Wanted: the sleeve that pushes a used tip off a pipette's cone, 100,000 a year. z 0 is the rim of the fitted tip, whose collar is 8.8 mm outside and 7.4 mm inside. Leave 3 mm above it at rest, because some tips seat deeper. The sleeve then moves 7 mm down with up to 30 N.

Inside it stands the cone: 7.6 mm across at z 3, 9.4 at z 69, 12.4 at z 73, then a hexagon 13 mm across flats from z 74.5 to a 19 mm flange at z 90.5.

The drive is a fork 17 to 18.8 mm off the axis. Its tongue presses down at z 90.2, and two prongs, 6.8 mm apart, catch 2.5 mm lower. From z 84 up the handle surrounds everything, 20.4 mm wide and reaching 19.9 mm out on the fork's side. Users pull the sleeve off by hand to wash it.

The lower end has to pass the 7.6 mm cone and still land on the 8.8 mm collar. An 8 mm bore does both: it meets a ring of 10.6 mm², so 30 N presses with 2.8 MPa.

PP stands washing and ethanol. The sleeve is moulded over one long core, with walls of about 1.1 mm. It follows the cone as a slim tube, 10.3 mm outside at the bottom and 12 mm at the neck, so that it reaches into vessels.

Above the neck it flares to 15.2 mm inside, because the hexagon measures 15.0 mm over its corners. The head is egg-shaped, with its nose towards the fork. From the nose a tab, 6.6 mm wide and 2.5 mm thick, enters between the prongs. The push comes in about 18 mm off the axis, so a 2.4 mm thick gusset supports the tab. The top ends 0.3 mm below the cone's flange.

CAD program (CadQuery, mm):

```python
"""Ejector sleeve. Height 0 is its lower end, z 3 in the brief; the Z_ values count from the tip's lower end, 75 mm below the brief's z 0."""

from math import acos, atan2, cos, pi, sin
import cadquery as cq

DRAFT = 0.5  # degrees, on the tab
END_PLAY = 0.3
TIP_L = 75
TIP_SEAT = 9
EJECT_GAP = 3
CONE_L = 109
CONE_THREAD_L = 8
CONE_FLANGE_T = 1.5
SLEEVE_END_D, SLEEVE_BORE, SLEEVE_NECK_D, SLEEVE_WALL = 10.3, 8, 12, 1.1
SLEEVE_NECK, SLEEVE_FLARE, HOOD_R, HOOD_NOSE_R, HOOD_NOSE_X = 62.5, 5, 8.7, 6, 7
BLADE_X = 17
BLADE_T = 1.8
TAB_W = 6.6
TAB_T = 2.5
Z_CONE = TIP_L - TIP_SEAT
Z_SLEEVE = TIP_L + EJECT_GAP
Z_FRAME = Z_CONE + CONE_L - CONE_THREAD_L
SLEEVE_L = Z_FRAME - CONE_FLANGE_T - END_PLAY - Z_SLEEVE


def revolved(*points):
    """A round body about Z from its (radius, height) corners."""
    return cq.Workplane("XZ").polyline(points).close().revolve(360, (0, 0, 0), (0, 1, 0))


def hood_section(height, r, nose_r):
    """Two arcs and their tangents."""
    angle = acos((HOOD_R - HOOD_NOSE_R) / HOOD_NOSE_X)
    x0, y0 = HOOD_NOSE_X + nose_r * cos(angle), nose_r * sin(angle)
    x1, y1 = r * cos(angle), r * sin(angle)
    return (
        cq.Workplane("XY", origin=(0, 0, height))
        .moveTo(x0, -y0)
        .threePointArc((HOOD_NOSE_X + nose_r, 0), (x0, y0))
        .lineTo(x1, y1)
        .threePointArc((-r, 0), (x1, -y1))
        .lineTo(x0, -y0)
        .wire()
        .val()
    )


def neck_section(height, neck, r, nose_r):
    """A circle in four parts, one for each part of the hood's section above it."""
    angle = acos((HOOD_R - HOOD_NOSE_R) / HOOD_NOSE_X)
    # Directions of the hood's corners, seen from the middle of its outline
    middle = hood_section(height, r, nose_r).Center().x
    nose_end = atan2(nose_r * sin(angle), HOOD_NOSE_X + nose_r * cos(angle) - middle)
    back_end = atan2(r * sin(angle), r * cos(angle) - middle)
    ends = [-angle, nose_end, back_end, 2 * pi - back_end, 2 * pi - angle]

    def point(a):
        return neck * cos(a), neck * sin(a)

    outline = cq.Workplane("XY", origin=(0, 0, height)).moveTo(*point(ends[0]))
    for a, b in zip(ends, ends[1:]):
        outline = outline.threePointArc(point((a + b) / 2), point(b))
    return outline.wire().val()


def sleeve_hood(wall=0):
    """The sleeve's flare and head, or with wall the room inside them."""
    neck, grow = SLEEVE_NECK_D / 2 - wall, 0.25
    r, nose_r = HOOD_R - wall, HOOD_NOSE_R - wall
    sections = [
        neck_section(SLEEVE_NECK + wall / 2, neck, r, nose_r),
        hood_section(SLEEVE_NECK + SLEEVE_FLARE + wall / 2, r, nose_r),
        hood_section(SLEEVE_L, r + grow, nose_r + grow),
    ]
    return cq.Workplane(obj=cq.Solid.makeLoft(sections, True))


nose, inner_neck = HOOD_NOSE_X + HOOD_NOSE_R, SLEEVE_NECK + SLEEVE_WALL / 2
sleeve = (
    revolved((0, 0), (SLEEVE_END_D / 2, 0), (SLEEVE_NECK_D / 2, SLEEVE_NECK), (0, SLEEVE_NECK))
    .faces("<Z")
    .edges()
    .fillet(0.7)
    .union(sleeve_hood())
)
# The level edges at both ends of the flare
sleeve = (
    sleeve.edges()
    .filter(
        lambda e: e.BoundingBox().zlen < 0.1
        and SLEEVE_NECK - 1 < e.Center().z < SLEEVE_NECK + SLEEVE_FLARE + 1
    )
    .fillet(3)
)

# Tab for the pusher's fork, on a gusset
tab_x0, tab_x1 = nose - 3, BLADE_X + BLADE_T + 0.4
tab = (
    cq.Workplane(cq.Plane((0, 0, SLEEVE_L), (1, 0, 0), (0, 0, -1)))
    .center((tab_x0 + tab_x1) / 2, 0)
    .rect(tab_x1 - tab_x0, TAB_W)
    .extrude(TAB_T, taper=DRAFT)
)
gusset = (
    cq.Workplane("XZ", origin=(nose - 0.5, 0, SLEEVE_L - TAB_T))
    .polyline([(0, 0), (0, -3), (6, 0)])
    .close()
    .extrude(1.2, both=True)
)
sleeve = sleeve.union(tab).union(gusset)

sleeve = sleeve.cut(sleeve_hood(SLEEVE_WALL)).cut(
    revolved((0, 0), (SLEEVE_BORE / 2, 0), (SLEEVE_NECK_D / 2 - SLEEVE_WALL, inner_neck), (0, inner_neck))
)

result = sleeve
```
